Needed: the insulation between the two windings of a transformer. The secondary, inside, is on a bus of up to 435 V; the primary, outside, is on the battery cells. Keep at least 6.3 mm of creepage between them.

From the coil's axis:
- The bobbin's tube is 25.2 mm in diameter, between cheeks 41.1 mm apart. It meets each cheek in a radius of 0.6 mm, which your part must clear.
- The secondary lies on the tube and is 32.4 mm in diameter. Its turns need 33.8 mm of length, centred.
- The primary is wound on top of your part. It needs 33.6 mm, and will keep the same distance from the cheeks as the secondary does.
- Over the secondary you may add 0.5 mm in radius at most.
- The secondary's two sleeved ends, 8 mm wide together, leave through a notch in one cheek. They must stay covered on their way out.

The coil is potted later and may reach 120 °C. Output is 40,000 transformers a year.

Creepage is what sizes this part. A film alone, with both windings running up to the cheeks, would leave only its own thickness as the path round its edge. So the secondary gets a margin of tape at each end, and insulating film is wound over everything from cheek to cheek.

Each margin is 3.2 mm wide. The path runs out along one margin, round the film's edge and back along the primary's margin: 3.2 + 0.4 + 3.2 = 6.8 mm, against the 6.3 mm asked for. The margins leave 41.1 - 6.4 = 34.7 mm for turns that need 33.8 mm.

The tape is built up to the secondary's 32.4 mm diameter, so the film lies level and gives the primary an even bed. The film adds 0.4 mm in radius, to 33.2 mm, within the 0.5 mm allowed.

At the notched cheek the tape leaves an 8 mm gap for the secondary's ends, whose sleeves take its place there. The film passes over that gap unbroken, so the primary never lies directly on the leads.

CAD program (CadQuery, mm):

```python
"""Winding barrier. Film from cheek to cheek, on margin tape at both ends of the secondary: 6.8 of creepage between the windings. The secondary's sleeved ends pass under it."""

import cadquery as cq

ROOT_R = 0.6
BOBBIN_TUBE = 25.2
BOBBIN_L = 43.7
BOBBIN_CHEEK = 1.3
SECONDARY_D = 32.4
BARRIER_D = 33.2
MARGIN = 3.2
WINDING_L = BOBBIN_L - 2 * (BOBBIN_CHEEK + MARGIN)
LEAD_OUT = 8


def tube(outside, inside, length):
    return (
        cq.Workplane("XY")
        .workplane(offset=-length / 2)
        .circle(outside / 2)
        .circle(inside / 2)
        .extrude(length)
    )


def make_secondary_winding():
    """Two layers, so that both ends come out at the notched cheek."""
    return tube(SECONDARY_D, BOBBIN_TUBE, WINDING_L)


lead_out = (
    cq.Workplane("XY")
    .circle(SECONDARY_D / 2)
    .extrude(BOBBIN_L)
    .intersect(
        cq.Workplane("XY")
        .center(0, SECONDARY_D / 2)
        .rect(LEAD_OUT, SECONDARY_D)
        .extrude(BOBBIN_L)
    )
)

result = (
    tube(BARRIER_D, BOBBIN_TUBE, WINDING_L + 2 * MARGIN)
    .edges("%CIRCLE")
    .edges(cq.selectors.RadiusNthSelector(0))
    .fillet(ROOT_R)
    .cut(make_secondary_winding())
    .cut(lead_out)
)
```
